This is the right half of a swivel caster's fork; a mirrored left half meets it on the centre plane. From the swivel axis at the fork's top face, the 8 mm wheel bolt lies 45 mm back and 108 mm down. The wheel is 190 mm in diameter and 42 mm wide, and its hub with washers takes 61.2 mm between the legs. A kingpin with a 16 mm stub and a 27 mm flange stands on the swivel axis. The whole fork carries 300 N, plus 150 N sideways at the floor, 203 mm below its top. The shop's press brake can't reach inside a channel this deep and narrow. Ten right halves a year.

A whole fork would be a deep U that the brake can't form. Half of it is an L with one bend, open to the tool, so I laser cut it from 4 mm S235 and bend it once. The crown's edge lies on the centre plane, ready for a butt weld, and has half of a 16.2 mm hole for the kingpin's stub.

The inner face stands 30.75 mm from the centre, which leaves 0.3 mm in all beside hub and washers.

The crown is 44 mm long and is weakest beside the kingpin's flange. Sideways scrub adds 150 × 95 / 65.5 = 218 N to a leg's 150 N, and 75 N across. With levers of 19 and 106 mm that is 15 N m, or about 130 MPa; the trail's twist, 368 N at 49 mm from the middle of the crown's length, adds about 80 MPa of shear. Together they come to about 190 MPa, under S235's 235 MPa.

The leg tapers from the crown to a 12 mm radius round the 8.3 mm bolt hole. The crown's rear edge stays 12 mm clear of the tyre.

CAD program (CadQuery, mm):

```python
"""Fork right, drawn upside down: the origin is on the swivel axis at the fork's top face, X runs back, Z runs down and the right is -Y."""

from math import acos, atan2, cos, hypot, sin
import cadquery as cq

FRAME_X = 220
WASHER, PLAY = 1.6, 0.3
WHEEL_R = 95
CASTER_HUB = (-29, 29)
FORK_TOP = 203
TRAIL = 45
FORK_T, FORK_CROWN = 4, (-26, 18)
FORK_INSIDE = CASTER_HUB[1] - CASTER_HUB[0] + 2 * WASHER + PLAY
FORK_DROP = FORK_TOP - WHEEL_R
FORK_END_R = 12

KINGPIN_STUB = 16
FORK_HOLE = KINGPIN_STUB + 0.2


def tangent_point(x, z, side):
    """Where the line from (x, z) touches the fork's round end; side is 1 for the back and -1 for the front."""
    dx, dz = x - TRAIL, z - FORK_DROP
    angle = atan2(dz, dx) + side * acos(FORK_END_R / hypot(dx, dz))
    return TRAIL + FORK_END_R * cos(angle), FORK_DROP + FORK_END_R * sin(angle)


def fork_side():
    front, back = FORK_CROWN
    return (
        cq.Workplane("XZ")
        .moveTo(front, 0)
        .lineTo(back, 0)
        .lineTo(back, 22)
        .lineTo(*tangent_point(back, 22, 1))
        .threePointArc((TRAIL, FORK_DROP + FORK_END_R), tangent_point(front, 24, -1))
        .lineTo(front, 24)
        .close()
        .moveTo(TRAIL, FORK_DROP)
        .circle(8.3 / 2)
    )


def make_fork_right():
    """A leg and half the crown."""
    # the fork is too deep for the brake's punch, so it is two halves, butt welded
    inside = (
        cq.Workplane("XY", origin=(FORK_CROWN[0], -FORK_INSIDE / 2, FORK_T))
        .box(FRAME_X, FORK_INSIDE / 2, FORK_TOP, centered=False)
        .edges("|X and <Y and <Z")
        .fillet(FORK_T)
    )
    kingpin_hole = cq.Workplane("XY").circle(FORK_HOLE / 2).extrude(FORK_T)
    return (
        fork_side()
        .extrude(FORK_INSIDE / 2 + FORK_T)
        .edges("|X and <Y")
        .fillet(2 * FORK_T)
        .cut(inside)
        .cut(kingpin_hole)
    )


result = make_fork_right()
```
